- Second wheel in a servo's gear train. It turns round a fixed tower that holds its pin.
- Datum: the deck, on the pin's axis. The tower is 6.8 mm across and 4.8 high.
- Driven by a hardened 13-tooth pinion, module 0.3, 20 degrees, shift +0.4, at 9.0 mm centres; its teeth span heights 1.35 to 3.55.
- Carries a steel pinion above: a knurled hub, 3.92 across and 1.85 long, hangs down from a shoulder at height 6.7.
- Another wheel lies below, up to height 1.35, and one above, from 7.05.
- Ratio 47 to 13; torque at stall 0.16 N m; speed running free about 2,070 rpm.
- Greased; 1,500 a year. Our smallest ground bore is 3 mm.

The teeth have to be low, beside the tower, and the pinion sits above it. So the wheel becomes a hat: a toothed brim, a sleeve over the tower, and a crown for the pinion's hub.

The sleeve is bored 7.3, which leaves 0.25 all round the tower, and is 8.6 outside. Its 0.65 wall sees only about 2.7 MPa of shear at 0.16 N m. The crown is 1.7 thick. The hub comes 0.15 through it, so the hub's end, not the hat, meets the tower's top.

The brim has 47 teeth with a shift of -0.4 to suit the pinion, and a 1.5 face inside the pinion's length. Its underside is 0.35 above the wheel below.

It is 16MnCr5, turned and bored, hollowed from the other side, hobbed and case-hardened. The 3.9 bore is large enough to be ground afterwards, so the pinion presses in true.

The model, in CadQuery:

```python
"""Gear 2 wheel. A hat that covers the tower; z = 0 is the brim's underside, 1.7 above the deck."""

from math import acos, cos, pi, radians, sin, tan
import cadquery as cq

LEAD_IN = 0.2
WHEEL_2 = (0.3, 47, -0.4, 0.015)
PRESSURE_ANGLE = 20
WHEEL_2_FACE = 1.5
HAT_D = 8.6
HAT_BORE = 7.3
HAT_HEIGHT = 5
HAT_CROWN = 1.7
HUB_2_D = 3.9
SMALL_BREAK = 0.1


def tip_d(gear):
    module, teeth, shift, _ = gear
    return module * (teeth + 2 + 2 * shift)


def gear_outline(gear):
    """Involute spur teeth, the first one on +X."""
    module, teeth, shift, thinning = gear
    alpha, pitch_r, tip_r = radians(PRESSURE_ANGLE), module * teeth / 2, tip_d(gear) / 2
    base_r, root_r = pitch_r * cos(alpha), tip_r - 2.25 * module
    thick = module * (pi / 2 + 2 * shift * tan(alpha)) - thinning

    def flank(r, tooth, side):
        roll = acos(min(base_r / r, 1))
        angle = 2 * pi * tooth / teeth + side * (thick / (2 * pitch_r) + tan(alpha) - alpha - tan(roll) + roll)
        return (r * cos(angle), r * sin(angle))

    start_r = max(base_r, root_r)
    radii = (start_r, (3 * start_r + 2 * tip_r) / 5, tip_r)
    outline = cq.Workplane("XY").moveTo(*flank(root_r, 0, -1))
    for k in range(teeth):
        rise, fall = [flank(r, k, -1) for r in radii], [flank(r, k, 1) for r in reversed(radii)]
        if k > 0:
            outline = outline.lineTo(*flank(root_r, k, -1))
        if root_r < base_r:
            outline = outline.lineTo(*rise[0])
        outline = outline.threePointArc(rise[1], rise[2]).lineTo(*fall[0]).threePointArc(fall[1], fall[2])
        if root_r < base_r:
            outline = outline.lineTo(*flank(root_r, k, 1))
    return outline.close()


hat = cq.Workplane("XY").circle(HAT_D / 2).extrude(HAT_HEIGHT).faces(">Z").edges().chamfer(LEAD_IN)
bore = cq.Workplane("XY").circle(HAT_BORE / 2).extrude(HAT_HEIGHT - HAT_CROWN)

result = (
    gear_outline(WHEEL_2)
    .extrude(WHEEL_2_FACE)
    .union(hat)
    .faces(">Z")
    .workplane()
    .hole(HUB_2_D)
    .faces(">Z")
    .edges(cq.selectors.RadiusNthSelector(0))
    .chamfer(SMALL_BREAK)
    .cut(bore)
)
```
